The last gear of a toy rover's drive must also act as half of a slipping clutch, so that a child who pushes the rover doesn't break its teeth. A 12-tooth pinion, module 0.5, 20°, shifted by +0.3, drives it at 13.02 mm centres for a 3.33:1 reduction. Measured from the clutch face, a fixed plate on the hexagonal 3 mm shaft offers a round sleeve 5.3 mm across and 2.6 mm long, and six 45° conical seats, 2.65 mm across and 0.6 mm deep, on a 5.4 mm radius. A spring, 5.8 mm outside and 4.2 mm inside, pushes from the other side, 3.6 mm away, with 18 N, which rises to 23 N when the gear backs off by 0.5 mm. Slip should come at 0.2 to 0.25 N m. The yearly number is 100,000.

Driven by 12 teeth at 3.33:1, the gear has 40 teeth. They are shifted by -0.3 and drawn 0.04 mm longer at the tip for more overlap, since this mesh carries the most load. At 0.25 N m the tooth force is 25 N, so the face is 3.6 mm wide, the full room between plate and spring.

Six cones, 0.5 mm high at 45°, are moulded onto the clutch face. The spring alone gives 18 N × 5.4 mm = 0.10 N m on them when seated, and 23 N × 5.4 mm = 0.12 N m as they come out; friction must add the rest, so the slip torque has to be tested.

While it slips, the gear turns and slides on the plate's sleeve in a 5.42 mm bore. A narrower 3.9 mm hole beyond it clears the shaft's corners and leaves a land for the spring. A ring-shaped recess takes the web down to 2 mm. Greased acetal slides well enough against its mate for short slips, and moulds teeth and cones in one shot.

The model, in FreeCAD:

```python
"""Output gear. When the clutch slips it turns and slides on the clutch plate's round sleeve.

The spring's side lies on z = 0, and the clutch face, from which the brief measures, at z = 3.6.
"""

import math
import FreeCAD as App
import Part
from FreeCAD import Vector

MODULE = 0.5
SHIFT = 0.3
OUTPUT_TIP = 0.04
OUTPUT_TEETH = 40
OUTPUT_FACE = 3.6
CLUTCH_SLEEVE_D = 5.3
CLUTCH_SLEEVE_L = 2.6
DETENTS, DETENT_R, DETENT_H, DETENT_ANGLE = 6, 5.4, 0.5, 45


def post(at, d, start, end, draft):
    """A round boss, or the pin that forms a hole: d across at start, and narrowing by its draft toward end."""
    length = abs(end - start)
    foot = Vector(*at, start)
    direction = Vector(0, 0, 1 if end > start else -1)
    if not draft:
        return Part.makeCylinder(d / 2, length, foot, direction)
    return Part.makeCone(d / 2, d / 2 - length * math.tan(math.radians(draft)), length, foot, direction)


def lead_in(at, d, mouth, floor):
    return post(at, d + 0.6, mouth, mouth + math.copysign(0.4, floor - mouth), 40)


def seat(at, d, mouth, floor):
    """A parallel hole for a pin or a journal, with its lead-in."""
    return post(at, d, mouth, floor, 0).fuse(lead_in(at, d, mouth, floor))


def gear_outline(teeth, shift, phase, longer=0):
    """20 degree involute teeth; phase 0 puts a tooth on +y, 0.5 a gap."""
    pitch, press = MODULE * teeth / 2, math.radians(20)
    base, tip, root = pitch * math.cos(press), pitch + MODULE * (1 + shift) + longer, pitch - MODULE * (1.25 - shift)
    involute = lambda a: math.tan(a) - a
    thick = MODULE * (math.pi / 2 + 2 * shift * math.tan(press)) - 0.03
    half = lambda r: thick / (2 * pitch) + involute(press) - involute(math.acos(min(base / r, 1)))
    start = max(base, root)
    edges = []
    for k in range(teeth):
        mid = math.pi / 2 + 2 * math.pi * (k + phase) / teeth

        def at(r, side, turn=0):
            angle = mid + turn + side * half(r)
            return Vector(r * math.cos(angle), r * math.sin(angle), 0)

        if start > root:
            edges.append(Part.LineSegment(at(root, -1), at(start, -1)).toShape())
        edges.append(Part.Arc(at(start, -1), at((start + tip) / 2, -1), at(tip, -1)).toShape())
        edges.append(Part.LineSegment(at(tip, -1), at(tip, 1)).toShape())
        edges.append(Part.Arc(at(tip, 1), at((start + tip) / 2, 1), at(start, 1)).toShape())
        if start > root:
            edges.append(Part.LineSegment(at(start, 1), at(root, 1)).toShape())
        edges.append(Part.LineSegment(at(root, 1), at(root, -1, 2 * math.pi / teeth)).toShape())
    return Part.Face(Part.Wire(edges))


def detents(start, grow):
    """The clutch's cones: against 18 to 23 N of spring they should ride out of their seats at 0.2 to 0.25 N m, when the rover is pushed by hand."""
    return [post((DETENT_R * math.cos(2 * math.pi * k / DETENTS), DETENT_R * math.sin(2 * math.pi * k / DETENTS)), 2.6 + grow, start, start + DETENT_H + 2 * grow, DETENT_ANGLE) for k in range(DETENTS)]


gear = gear_outline(OUTPUT_TEETH, -SHIFT, 0.5, OUTPUT_TIP).extrude(Vector(0, 0, OUTPUT_FACE))
groove = Part.makeCone(8, 7.8, OUTPUT_FACE - 2).cut(Part.makeCone(4.5, 4.7, OUTPUT_FACE - 2))
gear = gear.cut(groove)
gear = gear.multiFuse(detents(OUTPUT_FACE, 0)).removeSplitter()
gear = gear.cut(seat((0, 0), CLUTCH_SLEEVE_D + 0.12, OUTPUT_FACE, OUTPUT_FACE - CLUTCH_SLEEVE_L - 0.1))
gear = gear.cut(post((0, 0), 3.9, 0, OUTPUT_FACE, 0))

result = gear.removeSplitter()
Part.show(result)
```
